We need the seal between the two halves of a robotic mower's housing. It lies in a flat groove that follows a closed, symmetric line. In millimetres from the drive axle's middle, half of the line has corners at (-328, 50), (-290, 96), (-215, 106), (52, 106) and (112, 58), all rounded to 25. The groove's inner wall stands 1.8 inside this line and its outer wall 3 outside.

The lid comes to rest 2.3 above the groove's floor. It is a 3.5 mm plastic moulding held by 14 screws, up to 125 mm apart, and it mustn't bow open between them. The joint has to keep out hose jets (IPX5) through years of sun-warmed days and wet nights, and must close again after the lid has been off for service. Yearly need: 30,000.

The lid's stops fix the gap at 2.3 mm, so the seal's free height sets the squeeze. At 3.5 mm it is pressed by 34 %, enough to take up unevenness in two long mouldings.

A solid rubber strip squeezed that far would push the lid up between its screws. Closed-cell EPDM sponge is soft and still takes up no water. At roughly 0.08 MPa, to be tested, a ring 4 mm wide and about 1,170 mm long pushes back with 370 N, or 26 N a screw.

The ring lies against the groove's inner wall. Its 4 mm width leaves 0.8 mm free on the outside, where the sponge can spread.

It is die cut from flat sheet in one closed piece, so there is no glued joint to leak. The section is a plain rectangle, which is all that a cutting die can give.

The part in build123d (millimetres):

```python
"""Gasket. Closed-cell EPDM sponge, soft enough not to bow the lid between its screws; the lid's stops leave it 34% squeezed.

x and y are measured from the drive axle's middle, z from the groove's floor.
"""

from itertools import pairwise
from build123d import *

TUB, TUB_R = [(-328, 50), (-290, 96), (-215, 106), (52, 106), (112, 58)], 25
GROOVE = 1.8
GASKET_WIDTH, GASKET_HEIGHT = 4, 3.5


def symmetric(points):
    """A closed outline from the corners of its half on +y."""
    return [*((x, -y) for x, y in points), *((x, y) for x, y in points[::-1] if y)]


def set_in(points, inset):
    """Corners that run anticlockwise, with every side moved inward."""
    corners = [Vector(p) for p in points]
    normals = [Vector(0, 0, 1).cross(b - a).normalized() for a, b in pairwise([corners[-1], *corners, corners[0]])]
    return [p + (a + b) * (inset / (1 + a.dot(b))) for p, (a, b) in zip(corners, pairwise(normals))]


def polygon(points, radius=0, inset=0):
    """A face with rounded corners."""
    face = Face(Wire.make_polygon(set_in(points, inset)))
    return face.fillet_2d(radius - inset, face.vertices()) if radius else face


def drawn(face, z0, z1, draft=1.0):
    """A face at z0, drawn to z1 and narrowing by the draft."""
    face = face.moved(Location((0, 0, z0)))
    face = face if face.normal_at().Z * (z1 - z0) > 0 else -face
    return Solid.extrude_taper(face, (0, 0, z1 - z0), draft) if draft else Solid.extrude(face, (0, 0, z1 - z0))


with BuildPart() as gasket:
    add(drawn(polygon(symmetric(TUB), TUB_R, GROOVE - GASKET_WIDTH) - polygon(symmetric(TUB), TUB_R, GROOVE), 0, GASKET_HEIGHT, 0))

result = gasket.part
```
